- Holds two foil-wrapped signal pairs down on a circuit board, so that their solder joints take no pull.
- Datum: x forward from the plug's stop, y from the centreline, depth from the board face that the pairs lie on.
- Each pair is 1.3 wide and 0.75 thick, centred at y = ±2.4. The pairs lie flat on the board from x = 21 to 26, where the foil ends; the solder pads start at 27.5.
- Squeezing a pair would change its 100 ohm impedance.
- The housing leaves a space about 9.2 wide and 4.3 deep.
- An inspector must be able to see both pairs in place.
- Fitted after soldering, inside electronic equipment at 0 to 70 °C.
- Quantity: 400,000 a year.

A small bridge glued to board and pairs does the job. I mould it in clear flame-retardant polycarbonate, so the pairs show through.

It runs from x = 22 to 25.5, where the pairs lie flat, and stops 0.5 short of the foil's end. Two open grooves, 1.5 wide and 0.85 deep, leave 0.1 around each pair at the sides and above, so the glue holds it without a squeeze.

The block is 8.4 wide and 1.7 high. That gives about 1 mm of wall outside each groove, 0.85 over it, and a broad land of 3.3 between the grooves for glue on the board. The grooves open on the face that meets the board, so a plain two-part mould makes them; the outer faces have 1° of draft.

The model, in FreeCAD:

```python
"""Pair former. Glued over both pairs and onto the board, so that the solder takes no pull

x runs forward from the plug's stop, y from the centreline. The board face that the pairs lie on
is at z = board_z (5.3), and depth from it runs toward -z: the grooves open upward here.
"""

import math

import FreeCAD as App
import Part
from FreeCAD import Vector

body_h = 8.55
card_t = 1.0
card_drop = 2.25
corner_r = 0.5
slack = 0.2
outer_draft = 1
pair_w = 1.3
pair_t = 0.75
pair_y = 2.4
former_x = (22, 25.5)
former_w = 8.4
former_h = 1.7
sides = (1, -1)
board_z = body_h - card_drop - card_t

former_l = former_x[1] - former_x[0]
mid_x = sum(former_x) / 2
low_z = board_z - former_h
inset = former_h * math.tan(math.radians(outer_draft))

# Centres of the corner rounds, from the middle of the former
corner_x = former_l / 2 - corner_r
corner_y = former_w / 2 - corner_r

# Two drafted slabs that cross, with a quarter cone in each corner
long_slab = Part.Face(Part.makePolygon([
    Vector(former_x[0], -corner_y, board_z),
    Vector(former_x[1], -corner_y, board_z),
    Vector(former_x[1] - inset, -corner_y, low_z),
    Vector(former_x[0] + inset, -corner_y, low_z),
    Vector(former_x[0], -corner_y, board_z),
])).extrude(Vector(0, 2 * corner_y, 0))

cross_slab = Part.Face(Part.makePolygon([
    Vector(mid_x - corner_x, -former_w / 2, board_z),
    Vector(mid_x - corner_x, former_w / 2, board_z),
    Vector(mid_x - corner_x, former_w / 2 - inset, low_z),
    Vector(mid_x - corner_x, -former_w / 2 + inset, low_z),
    Vector(mid_x - corner_x, -former_w / 2, board_z),
])).extrude(Vector(2 * corner_x, 0, 0))

corners = []
for i, (sx, sy) in enumerate([(1, 1), (-1, 1), (-1, -1), (1, -1)]):
    centre = Vector(mid_x + sx * corner_x, sy * corner_y, low_z)
    corner = Part.makeCone(corner_r - inset, corner_r, former_h, centre, Vector(0, 0, 1), 90)
    corner.rotate(centre, Vector(0, 0, 1), 90 * i)
    corners.append(corner)

former = long_slab.multiFuse([cross_slab] + corners).removeSplitter()

# The grooves run out past both ends and the top
groove_w = pair_w + slack
for s in sides:
    groove = Part.makeBox(
        former_l + 2,
        groove_w,
        former_h,
        Vector(former_x[0] - 1, s * pair_y - groove_w / 2, board_z - pair_t - slack / 2),
    )
    former = former.cut(groove)

result = former
Part.show(result)
```
